The front of a drone's camera barrel needs a ring that holds its window. The barrel is 158 mm outside and 153 mm inside, and its end face is the datum. Three 2.9 mm thread-forming screws enter radially through the barrel wall, 6 mm behind that face, at 120° spacing. The window is a glass disc 130 mm in diameter and 2 mm thick, weighing 66 g. Behind it the camera, 120 mm across, begins 6 mm inside the barrel and rolls about the same axis; the crown of its lens stands 2 mm further forward. The ring may not stand outside the barrel's diameter, because the barrel tilts up close under its yoke. Expect rain, dust and vibration, and a need of forty a year.

The glass goes in from behind, against a lip with a 126 mm opening, so it cannot fall out forwards if the adhesive fails. Its seat is 130.8 mm wide and 2 mm deep, and puts the window 7 mm ahead of the camera's front edge and 5 mm ahead of its lens. A seat of 130.2 mm, with a plain glue gap, is too tight for a sintered part: at the usual ±0.3% it can come out 0.4 mm smaller, at 129.8 mm, and the glass won't go in. At 130.8 mm the glass always has at least 0.4 mm of play, and even pushed to one side it keeps over 1 mm on the lip.

A spigot 151.8 mm in diameter reaches 10 mm into the barrel. Its wall is 3.9 mm thick, so the three screws have material to cut a thread in, and its 144 mm bore leaves 12 mm all round the rolling camera. A spigot of 152.4 mm is too tight as well, because the barrel is also sintered: at ±0.3% the spigot can come out at 152.9 mm and the barrel's bore at 152.5 mm, and the ring won't go in. At 151.8 mm it is 152.3 mm at most, and the three screws, drawn up evenly, centre the ring.

In front, the ring keeps the barrel's 158 mm and stands 14 mm proud. The opening steps outward from the glass, which recesses the window about 11 mm behind the rim and shields it from knocks. I sinter the ring in PA12 and paint it, masking the seats so that spigot and glass still fit. The spigot, with 0.6 mm of play all round, keeps no rain out by itself, so the ring's shoulder and the three screws are bedded in PU sealant.

The part in CadQuery (millimetres):

```python
"""Bezel."""

import cadquery as cq

PILOT = 2.3  # for 2.9 thread-forming screws
SEAT_PLAY = 0.8  # on the glass's diameter; the sintered seat strays by 0.4
SPIGOT_PLAY = 1.2  # on the spigot's diameter; ring and barrel each stray by 0.5
BARREL_D = 158
BARREL_WALL = 2.5
BEZEL_H = 14
WINDOW_D = 130


def turned(outside, inside):
    """A body of revolution about z. Both profiles are (diameter, z), from the bottom up."""
    points = [(d / 2, z) for d, z in [*outside, *reversed(inside)]]
    return cq.Workplane("XZ").polyline(points).close().revolve(360, (0, 0), (0, 1))


BEZEL_SCREWS = (-30, 90, 210)
BEZEL_SCREW_Z = 6
BARREL_BORE = BARREL_D - 2 * BARREL_WALL

BEZEL = [(BARREL_D - 3, -BEZEL_H), (BARREL_D, 1.5 - BEZEL_H), (BARREL_D, 0), (BARREL_BORE - SPIGOT_PLAY, 0), (BARREL_BORE - SPIGOT_PLAY, 9.5), (BARREL_BORE - SPIGOT_PLAY - 1, 10)]
BEZEL_IN = [(BARREL_D - 8, -BEZEL_H), (BARREL_D - 12, -12.5), (BARREL_D - 12, -11), (WINDOW_D + 6, -9), (WINDOW_D + 6, -7.5), (WINDOW_D - 4, -5),
            (WINDOW_D - 4, -3), (WINDOW_D + SEAT_PLAY, -3), (WINDOW_D + SEAT_PLAY, -1), (BARREL_BORE - 9, -1), (BARREL_BORE - 9, 10)]

bezel = turned(BEZEL, BEZEL_IN)
pilot = cq.Workplane("YZ", origin=(60, 0, BEZEL_SCREW_Z)).circle(PILOT / 2).extrude(30)
for a in BEZEL_SCREWS:
    bezel = bezel.cut(pilot.rotate((0, 0, 0), (0, 0, 1), a))

result = bezel
```
